Customers fix our palletizing robot to their floor with angle brackets bolted to the front of its plinth. The plinth's front is only 4 mm steel plate, 750 mm wide and 150 mm high, and can't hold the screws.

What is needed is a local fixing point, two per machine, 600 a year:

- centre 340 mm from the plinth's middle and 40 mm above the floor;
- four M8 screws from the front, on a 44 × 44 mm square;
- no access behind the plate, and no holes through it;
- up to 2.2 kN vertically, either way, when the arm stops hard;
- nothing below the floor line;
- damp cleaning, and brackets that may be removed and refitted.

The screws can't pass through the plinth, so the thread must be in a thicker piece welded to its face. At 10 mm, S235 gives an M8 screw eight turns. The load is 2,200 / 4 = 550 N across each. If the bracket's floor anchor is 50 mm out from the pad, the bracket also tips about its foot and pulls the two upper screws, 62 mm above the floor, with 2,200 × 50 / 62 / 2 = 890 N each. Both are small for an M8 screw, so refitting wears the thread more than the load does.

The pad is 80 mm square. That leaves 18 mm from each hole's centre to the edge, enough to keep the weld's heat away from the threads. Spatter flies further, so spare M8 screws fill the holes while the pad is welded and painted. Its lower edge just reaches the floor line, and its outer edge stands 5 mm past the plinth's side. The corners have an 8 mm radius, so the weld turns from the top into the inner edge without a sharp corner. It runs along the top and the inner edge, and behind the outer edge, in the corner with the plinth's side. The lower edge is flush with the plate's, and a bead there would stand below the floor line, so it is left unwelded and closed with sealant after painting. The top weld's straight 64 mm, 3 mm thick, would alone bear the vertical load at 2,200 / (64 × 3) = 11 N/mm².

The outline is laser cut, and the holes are drilled and tapped through in a jig. The screws must not reach more than 10 mm into the pad, as the plinth's plate closes the holes behind.

The model, in CadQuery:

```python
"""Anchor pad, drawn lying on its back: z = 0 is the face that is welded to the plinth, and z points forward. The origin is the pad's centre, 340 mm from the plinth's middle and 40 mm above the floor."""

import cadquery as cq

PAD = dict(side=80, t=10, holes=22, corner=8, d=8)

result = (
    cq.Workplane("XY")
    .rect(PAD["side"], PAD["side"])
    .extrude(PAD["t"])
    .edges("|Z")
    .fillet(PAD["corner"])
    .faces(">Z")
    .workplane(origin=(0, 0, PAD["t"]))
    .rarray(2 * PAD["holes"], 2 * PAD["holes"], 2, 2)
    .hole(PAD["d"])
)
```
